Inside a sealed camera housing a shaft tilts the camera. Each end runs in a ball bearing, which this part holds in the housing's side wall. It goes in from outside, after the shaft.

- Distances from the housing's centre: wall's outer face 143, bearing's inner face 118.
- The wall has a 44 mm bore and, round it, a recess 63 across and 4 deep, cut short toward the window by a flat 25.5 from the axis with corners of 6.5 radius, and in it four M3 threads on a 26.5 radius at 45° to the window's direction.
- Bearing: 10 × 22 × 6, outer ring fixed here.
- At one end an 8 mm shaft goes on outward to a belt pulley.
- A cover's O-ring bears on the wall close by: toward the window nothing may lie beyond 25.5 from the axis.
- Load: a carrier of about 1 kg, and belt pull. Dry nitrogen.
- 40 a year, the same at both ends.

Everything but one face is round, so it is a lathe part in 6061-T6, finished with one milled cut and four countersunk holes.

The body of 43.96 mm centres in the wall's bore, and a rim 62 mm across and 4 mm thick fills the recess, flush with the outer face. From there the body reaches 25 mm inward, which puts the bearing at 118. Its seat is 6 mm deep and 0.01 mm under the ring's 22 mm, a light press, with 4 mm of wall round it. Behind the seat a 19 mm bore leaves a shoulder for the outer ring and passes the 8 mm shaft, so the same flange fits the end with the pulley and the end without.

A full rim would reach 31 mm from the axis and cut into the face that the cover's O-ring needs. A flat at 25 mm ends it short of that, and its sharp corners clear the recess's rounded ones by 0.15 mm. The load, mostly belt pull, decides nothing.

CAD program (FreeCAD, mm):

```python
"""Bearing flange."""

import math
import FreeCAD as App
import Part
from FreeCAD import Vector


def sin(degrees):
    return math.sin(math.radians(degrees))


def cos(degrees):
    return math.cos(math.radians(degrees))


def polar(radius, degrees, centre=(0, 0)):
    return centre[0] + radius * cos(degrees), centre[1] + radius * sin(degrees)


CLEAR = {3: 3.4, 4: 4.5, 5: 5.5, 6: 6.6, 10: 11}
SINK = 2.24  # head of an ISO 10642 screw, in diameters
LEAD_IN = 0.5
BEARING_FIT = 0.01
NOSE_HALF = 143
FLANGE_D, FLANGE_T, FLANGE_BODY_D, FLANGE_SCREW_R, TILT_BEARING_X = 62, 4, 44, 26.5, 118
FLANGE_FLAT = 25
BEARING_6900 = (10, 22, 6)


def turned(profile):
    """Revolves a profile (radius, z) about z."""
    points = [Vector(r, 0, z) for r, z in profile]
    face = Part.Face(Part.makePolygon(points + points[:1]))
    return face.revolve(Vector(0, 0, 0), Vector(0, 0, 1), 360)


def level(points, z):
    return [Vector(p[0], p[1], z) for p in points]


def drilled(part, places, d, depth):
    return part.cut([Part.makeCylinder(d / 2, depth, p - Vector(0, 0, depth)) for p in places])


def countersunk(part, places, d, depth):
    part = drilled(part, places, CLEAR[d], depth)
    sink = (SINK - 1) * d / 2
    return part.cut([Part.makeCone(d / 2, SINK * d / 2, sink, p - Vector(0, 0, sink)) for p in places])


FLANGE_SCREWS = [polar(FLANGE_SCREW_R, a) for a in (45, 135, 225, 315)]


def bearing_flange_profile():
    """z runs outward from the bearing's inner face."""
    race, width, length, c = (BEARING_6900[1] - BEARING_FIT) / 2, BEARING_6900[2], NOSE_HALF - TILT_BEARING_X, LEAD_IN
    body, rim, face = FLANGE_BODY_D / 2 - 0.02, FLANGE_D / 2, length - FLANGE_T
    return [(race + c, 0), (15 - c, 0), (15, c), (15, width), (body - 1, width), (body, width + 1), (body, face), (rim, face), (rim, length), (9.5, length), (9.5, width), (race, width), (race, c)]


flange = turned(bearing_flange_profile())
flange = flange.cut(Part.makeBox(FLANGE_D, FLANGE_D, NOSE_HALF, Vector(FLANGE_FLAT, -FLANGE_D / 2, 0)))
flange = countersunk(flange, level(FLANGE_SCREWS, NOSE_HALF - TILT_BEARING_X), 3, FLANGE_T)

result = flange.removeSplitter()
Part.show(result)
```
